- Fixed axle on which the hub of a film roll turns. It stands out from one side of an upright plate.
- Datum: the front face of that plate, 6 mm aluminium. Directly behind it another part leaves only 1 mm free.
- Hub: acetal, bore 12 mm, from 6 to 100 mm forward of the datum.
- A brake pushes the hub forward with up to 14 N; something on the axle must hold it there. The hub must come off for cleaning.
- Load: a full roll of 10 N, centred 48 mm out, and a hand pushing with 50 N on the hub's end.
- The hub turns slowly, a few turns a minute.
- Wiped with 70% ethanol.
- 80 a year.

This is a cantilever with a hand on its end, so bending at the root governs. The moment is 50 x 100 + 10 x 48 = 5480 N mm. A plain 11.9 mm bar of 303 stainless takes it with about 35 MPa, counted across the threaded hole in its root. It also gives the hub's 12 mm bore 0.1 mm of play, enough at this speed.

There is no room for a nut behind the plate, so the root has an M6 thread, 12 mm deep, for a countersunk screw that lies flush. The bar bears on the plate with a ring, 11.3 mm across inside its chamfer and 6.6 mm across at the screw's clearance hole. To keep this joint closed all round, the screw must clamp with about 5480 x 8 x 11.3 / (11.3² + 6.6²) = 2900 N. A stainless M6 of class A2-70 yields only at about 9000 N, so it can give that.

The bar is 100 mm long, exactly to the hub's front end. A washer on an M5 screw in that end then stops the hub against the brake's push, and comes off with one key. Besides the plain diameter, it needs only faced ends, two threads and 0.3 mm chamfers.

The part in FreeCAD (millimetres):

```python
"""Supply spindle."""

import FreeCAD as App
import Part
from FreeCAD import Vector

UP = Vector(0, 0, 1)
DOWN = Vector(0, 0, -1)
PITCH = {2.5: 0.45, 3: 0.5, 3.5: 0.6, 4: 0.7, 5: 0.8, 6: 1, 8: 1.25, 10: 1.5, 16: 1.5, 20: 1.5}
SPINDLE_L = 100


def drill(shape, point, way, d, depth):
    """A hole into a face that looks along way."""
    return shape.cut(Part.makeCylinder(d / 2, depth, point, way * -1))


def tap(shape, point, way, m, depth):
    """A blind thread, drilled three pitches deeper."""
    shape = drill(shape, point, way, m, depth)
    return drill(shape, point, way, m - PITCH[m], depth + 3 * PITCH[m])


def turned(d, length, edge=0.4):
    """A round piece along z, both ends chamfered."""
    piece = Part.makeCylinder(d / 2, length)
    ends = [e for e in piece.Edges if isinstance(e.Curve, Part.Circle)]
    return piece.makeChamfer(edge, ends)


spindle = turned(11.9, SPINDLE_L, edge=0.3)
spindle = tap(spindle, Vector(0, 0, 0), DOWN, 6, 12)
spindle = tap(spindle, Vector(0, 0, SPINDLE_L), UP, 5, 11)

result = spindle
Part.show(result)
```
